Last pinion of a servo's gear train, the most heavily loaded one. It spins on a fixed, hardened 2.02 mm pin, and a wheel is fixed to its upper end.

Measured down from the upper bush's thrust face:
- the wheel lies from 0.25 to 2.35 mm, case-hardened, with a dish 0.4 mm deep in its top face
- the output gear's teeth lie from 2.7 to 6.9 mm: 34 teeth, module 0.5, 20°, shift −0.4, at 11 mm centres
- the next gear's end face is at 7.4 mm

The stage ratio is 3.4. At stall the pinion carries 1.1 N m in and 404 N at its teeth; speed is up to 204 rpm, both ways. Play on the pin shows directly at the output, so keep it near 0.01 mm. Quantity: 20,000 a year.

A ratio of 3.4 to 34 teeth gives 10 teeth. The +0.4 shift thickens their roots and fits the standard centres; the tip is 6.4 mm. Nominal stress is 404 / (4.2 × 0.5) = 192 MPa, several times more at the root, so it is 16MnCr5, turned, hobbed and case-hardened.

The same teeth run on through the upper 2.3 mm, turned down to 5.6 mm. This stub presses into a matching hole in the wheel, and the full teeth form the shoulder it stops on. The stub stays soft, because the wheel is hard.

Overall length is 7.3 mm between ground thrust faces, which leaves 0.1 mm end play. The 5 mm of full teeth overlap the output's 4.2 mm at both ends. The bore is 2.03 mm, lapped after hardening and pressing, with 1.06 mm of metal under the tooth roots.

The model, in build123d:

```python
"""Pinion 3, drawn upside down: z = 0 is the shoulder under the wheel, 2.35 mm below the upper bush's thrust face, and +z points down."""

import math
from build123d import *

SMALL_LEAD_IN = 0.15
STAGE_4 = (0.5, 10, 34)
PRESSURE_ANGLE, SHIFT, ROOT_R = 20, 0.4, 0.38  # pinions are shifted out, wheels in; shift and root radius in modules
BACKLASH = 0.01  # off each gear's teeth


def pinion_of(stage):
    return stage[0], stage[1], SHIFT


def tip_d(gear):
    module, teeth, shift = gear
    return module * (teeth + 2 + 2 * shift)


def root_d(gear):
    return tip_d(gear) - 4.5 * gear[0]


PIN_SEAT = 2
PIN_PRESS = 0.02
CLOSE_FIT = 0.01
PIN_D = PIN_SEAT + PIN_PRESS
PIN_BORE = PIN_D + CLOSE_FIT
WHEEL_3_T = 2.1
PINION_3_L = 7.3
WHEEL_3_RELIEF = 0.2  # the wheel lies this far below the pinion's upper thrust face, so that its teeth pass under the bush of the neighbouring gear's pin
STUB_3 = (5.6, 4.6)
TOOTH_CHAMFER = 0.1
TOOTH_OVERRUN = 0.05  # a tooth form reaches this far past its turned blank
UP = (Align.CENTER, Align.CENTER, Align.MIN)
DOWN = (Align.CENTER, Align.CENTER, Align.MAX)


def polar(radius, degrees):
    return radius * math.cos(math.radians(degrees)), radius * math.sin(math.radians(degrees))


def flank(gear, top_d=None, bottom_d=None):
    """Radius and half angle of a tooth's side, from the top of its root radius (or from bottom_d) to its tip."""
    module, teeth, shift = gear
    alpha, pitch_r = math.radians(PRESSURE_ANGLE), module * teeth / 2
    base_r, top_r = pitch_r * math.cos(alpha), (top_d or tip_d(gear)) / 2
    foot_r = bottom_d / 2 if bottom_d else root_d(gear) / 2 + ROOT_R * module
    thick = module * (math.pi / 2 + 2 * shift * math.tan(alpha)) - BACKLASH

    def half_angle(radius):
        roll = math.acos(min(base_r / radius, 1))
        return math.degrees(thick / (2 * pitch_r) + math.tan(alpha) - alpha - math.tan(roll) + roll)

    return [(r, half_angle(r)) for r in (foot_r + (top_r - foot_r) * k / 4 for k in range(5))]


def teeth_outline(gear, top_d=None, bottom_d=None, turn=0):
    """Involute teeth all round, the first centred on +x; their roots are rounded unless they are cut off at bottom_d."""
    side, step = flank(gear, top_d, bottom_d), 360 / gear[1]
    foot, top, blend = side[0], side[-1], 0 if bottom_d else ROOT_R * gear[0]
    root = foot[0] - blend, foot[1] + math.degrees(blend / foot[0])
    with BuildLine() as tooth:
        for hand in (-1, 1):
            Spline(*(polar(r, hand * half) for r, half in side))
            if blend:
                RadiusArc(*(polar(r, hand * half) for r, half in (foot, root)), hand * blend)
        ThreePointArc(*(polar(top[0], hand * top[1]) for hand in (-1, 0, 1)))
        ThreePointArc(*(polar(root[0], angle) for angle in (root[1], step / 2, step - root[1])))
    with BuildSketch() as outline:
        make_face([edge.rotate(Axis.Z, turn + k * step) for k in range(gear[1]) for edge in tooth.edges()])
    return outline.sketch


def stub_pinion(stage, length, stub_d, stub_l):
    """A steel pinion, bored for its pin, whose teeth go on below z = 0 as stubs for its wheel."""
    gear = pinion_of(stage)
    with BuildPart() as pinion:
        Cylinder(tip_d(gear) / 2, length - stub_l, align=UP)
        Cylinder(stub_d / 2, stub_l, align=DOWN)
        ends = pinion.edges().filter_by(GeomType.CIRCLE).group_by(Axis.Z)
        chamfer(ends[0] + ends[-1], TOOTH_CHAMFER)
        extrude(teeth_outline(gear, tip_d(gear) + TOOTH_OVERRUN), length, both=True, mode=Mode.INTERSECT)
        with Locations((0, 0, length - stub_l), Plane(origin=(0, 0, -stub_l), z_dir=(0, 0, -1))):
            CounterSinkHole(PIN_BORE / 2, PIN_BORE / 2 + SMALL_LEAD_IN, length, 90)
    return pinion.part


with BuildPart() as pinion:
    add(stub_pinion(STAGE_4, PINION_3_L, STUB_3[0], WHEEL_3_T + WHEEL_3_RELIEF))

result = pinion.part
```
